Inside a robot's wrist, a belt pulley on one side drives a gearbox on the other. This part joins them through a second, hollow shaft that turns independently. Distances run from the floor of the gearbox's input bore.
- Input bore: 13.98 mm, 26 mm deep, with a keyway for a 5 x 5 x 16 key.
- Hollow shaft: 15 mm bore. In it sit a lip seal for a 14 mm shaft at 113 to 120, and a needle bearing without an inner ring, 14 mm, at 227 to 241.
- Pulley: held by a keyless clamping bush of 14 mm bore at 243 to 260, its screw heads ending at 263. A cover starts at 266.
- Torque peaks at 19 Nm, reversing, at up to 3,000 rpm. The belt pulls with about 440 N, 18 mm outside the bearing's middle.
- The part is pushed in through the seal, pulley end first.
- 40 a year.

The needles run straight on this shaft, so its surface must be hard and ground. Hardened 14 mm shafting comes that way by the metre. I cut it to 263 mm, face and chamfer the ends, and cut one keyseat; the diameter stays as bought.

It is strong enough at 14 mm: 19 Nm twists it with 40 MPa at the keyseat, and the belt's 440 N on 18 mm bends it with 29 MPa.

At the gearbox end it is 0.02 mm larger than the input bore and is pressed in. The keyseat, 3 mm deep, lies within that seat, so the key carries the reversing torque. The pulley end needs no key, since the bush grips the plain surface.

That end has to pass the seal's lip first. It gets a slim taper, 1 mm on the radius over the last 3 mm, which would not cut the rubber. The taper begins at 260 mm, just where the bush's grip ends.

CAD program (CadQuery, mm):

```python
"""Cross shaft. Its axis is z: the floor of the gearbox's input bore lies at z = -92, and the pulley end points to +z."""

import cadquery as cq

CROSS_SEAL_BORE = 14
NEEDLE_BEARING_BORE = 14
KEY_WIDTH, KEY_HEIGHT, KEY_LENGTH, KEY_DEPTH = 5, 5, 16, 3  # DIN 6885 A; depth: of its seat in the shaft
CROSS_SHAFT, CROSS_KEY_AT, CROSS_LEAD = (-92, 171), -78, (1, 3)  # the lead passes the seal's lip

CROSS = [
    (0, CROSS_SHAFT[0]),
    (CROSS_SEAL_BORE / 2, CROSS_SHAFT[0]),
    (CROSS_SEAL_BORE / 2, CROSS_SHAFT[1] - CROSS_LEAD[1]),
    (CROSS_SEAL_BORE / 2 - CROSS_LEAD[0], CROSS_SHAFT[1]),
    (0, CROSS_SHAFT[1]),
]

keyseat_plane = cq.Plane((NEEDLE_BEARING_BORE / 2 - KEY_DEPTH, 0, CROSS_KEY_AT), (0, 0, 1), (1, 0, 0))
keyseat = cq.Workplane(keyseat_plane).slot2D(KEY_LENGTH, KEY_WIDTH).extrude(KEY_HEIGHT)

shaft = (
    cq.Workplane("XZ")
    .polyline(CROSS)
    .close()
    .revolve(360, (0, 0, 0), (0, 1, 0))
    .faces("<Z")
    .edges()
    .chamfer(0.5)
    .cut(keyseat)
)

result = shaft
```
